- Picks chips of up to 0.3 g by a vacuum of 0.8 bar. A machine plugs it in and pulls it out.
- Datum: the end face of a hollow 8 mm spindle, z = 0, with a 4 mm socket 7 mm deep.
- An O-ring, 2.3 mm bore and 1 mm cord, seals and holds it in the socket.
- The tip must stand at z = -14.
- Four centring jaws close to 0.5 mm from the axis at z = -14.8. Their faces lean back 15 degrees going up.
- Storage: a pocket 12.2 mm wide and 2.2 mm deep with a 6 mm hole below. A plate with an 8.6 mm slot slides over it to hold the nozzle down.
- Smallest part: 2.0 x 1.25 mm.
- 600 a year.

The jaws shape the outside. The tip is 1 mm across and widens to 5 mm over 9 mm, a half angle of 12.5 degrees. That is steeper than the jaws' 15 degrees, so they close on a chip without touching the nozzle.

The main bore is 1.2 mm, wider than the tip itself, so it stops 5 mm short and a 0.6 mm hole goes on. That mouth holds π/4 × 0.6² × 0.08 = 0.023 N, against 0.003 N for a 0.3 g chip.

A 12 x 2 mm flange seats on the spindle and fits the storage pocket, and the 8.6 mm slot cannot pass it. The shank is 3.96 mm, with a groove 1.4 mm wide for the O-ring. The socket squeezes the cord from 1 to 0.85 mm.

Everything is round, so it is turned from 303 bar, shank first, then held by the shank for the tip.

The model, in build123d:

```python
"""Fine nozzle."""

from build123d import *

NOZZLE_L, NOZZLE_D, NOZZLE_CONE, FLANGE_D, FLANGE_T, SHANK_D, SHANK_L = 14, 5, 9, 12, 2, 4, 6
NOZZLES = {"Fine nozzle": (1, 0.6), "Medium nozzle": (2.5, 1.8), "Large nozzle": (5, 4)}  # tip and mouth; 0.8 bar holds 0.02, 0.2 and 1 N
NOZZLE_BORE, NOZZLE_NECK, MOUTH_DEEP = 1.2, 5, 1.5
O_RING_D = 2.3
O_RING_Z = 3.5
O_RING_GROOVE = 1.4
POINT = 0.3


def both(size):
    return -size / 2, size / 2


def turned(profile, mode=Mode.ADD):
    """A profile of (radius, z), revolved about z."""
    with BuildSketch(Plane.XZ) as section:
        Polygon(*profile, align=None)
    revolve(section.sketch, Axis.Z, mode=mode)


piece = "Fine nozzle"

shank, groove, tip, bore = (SHANK_D - 0.04) / 2, both(O_RING_GROOVE), -NOZZLE_L, NOZZLE_BORE / 2
end, mouth = (d / 2 for d in NOZZLES[piece])
point = 2 * POINT * abs(mouth - bore)
step = [(bore, tip + NOZZLE_NECK), (mouth, tip + NOZZLE_NECK - point)] if mouth < bore else [(bore, tip + MOUTH_DEEP + point), (mouth, tip + MOUTH_DEEP)]
with BuildPart() as body:
    turned([(mouth, tip), (end, tip), (NOZZLE_D / 2, tip + NOZZLE_CONE), (NOZZLE_D / 2, -FLANGE_T),
            (FLANGE_D / 2, -FLANGE_T), (FLANGE_D / 2, 0), (shank, 0),
            (shank, O_RING_Z + groove[0]), (O_RING_D / 2, O_RING_Z + groove[0]), (O_RING_D / 2, O_RING_Z + groove[1]), (shank, O_RING_Z + groove[1]),
            (shank, SHANK_L - 0.5), (shank - 0.5, SHANK_L), (bore, SHANK_L), *step])

result = body.part
```
